A flexible cable conduit, 28 mm across, runs up the outside of a robot's upper arm. Design what holds it there, at two places.

At each place the arm has a flat, milled pad, 72 mm across the conduit and 28 mm along it, with metal behind for threads at least 9 mm deep. The conduit lies directly on the pad, along its middle. Beyond the two places it hangs in free loops, which pull and twist it each time shoulder or elbow moves, so it must not creep through. It must also be possible to lay the conduit in from the side, since its ends are already fixed.

The hall is dusty, and the part is in full view. With two on each arm we need 600 a year.

Since the conduit is laid in from the side, the clamp is an open arch that closes over it and screws to the pad on both sides. The arch is 28 mm wide but only 27 mm high, so tightening squeezes the conduit by 1 mm and stops it creeping.

The sides are 4 mm thick and the crown 5 mm. The feet are 6 mm thick and reach 70 mm overall, inside the 72 mm pad; the clamp is 26 mm long. Two M5 screws stand 59 mm apart. The inside corner between arch and foot has a 6.5 mm radius, which ends 0.75 mm short of the screw head.

The section is the same along its whole length. It is therefore milled from 6061-T6 lying on its side, in one set-up, then stood up and drilled. At 600 a year this needs no mould or press tool. It is tumbled and painted.

The part in CadQuery (millimetres):

```python
"""Conduit clamp."""

import cadquery as cq

CLEARANCE = 5.5  # M5

CONDUIT_D = 28
CLAMP_HALF = 35
CLAMP_W = 26
CLAMP_WALL = 4
CLAMP_FOOT = 6
CLAMP_PITCH = 59
CLAMP_SPOTS = [(-CLAMP_PITCH / 2, 0), (CLAMP_PITCH / 2, 0)]
CLAMP_OUT, CLAMP_ARCH = CONDUIT_D / 2 + CLAMP_WALL, CONDUIT_D - 1  # the arch squeezes the conduit

clamp = (
    cq.Workplane("XZ")
    .moveTo(-CLAMP_HALF, 0)
    .lineTo(-CONDUIT_D / 2, 0)
    .lineTo(-CONDUIT_D / 2, CLAMP_ARCH - CONDUIT_D / 2)
    .threePointArc((0, CLAMP_ARCH), (CONDUIT_D / 2, CLAMP_ARCH - CONDUIT_D / 2))
    .lineTo(CONDUIT_D / 2, 0)
    .lineTo(CLAMP_HALF, 0)
    .lineTo(CLAMP_HALF, CLAMP_FOOT)
    .lineTo(CLAMP_OUT, CLAMP_FOOT)
    .lineTo(CLAMP_OUT, CONDUIT_D / 2)
    .threePointArc((0, CONDUIT_D + CLAMP_WALL), (-CLAMP_OUT, CONDUIT_D / 2))
    .lineTo(-CLAMP_OUT, CLAMP_FOOT)
    .lineTo(-CLAMP_HALF, CLAMP_FOOT)
    .close()
    .extrude(CLAMP_W / 2, both=True)
)

# Foot ends, then the bends between the feet and the arch
clamp = clamp.faces("<X or >X").edges(">Z").fillet(1)
clamp = (
    clamp.edges("|Y")
    .filter(lambda e: abs(e.Center().z - CLAMP_FOOT) < 0.01 and abs(abs(e.Center().x) - CLAMP_OUT) < 0.01)
    .fillet(6.5)
)

clamp = (
    clamp.copyWorkplane(cq.Workplane("XY", origin=(0, 0, CLAMP_FOOT)))
    .pushPoints(CLAMP_SPOTS)
    .hole(CLEARANCE, CLAMP_FOOT + 1)
)

result = clamp
```
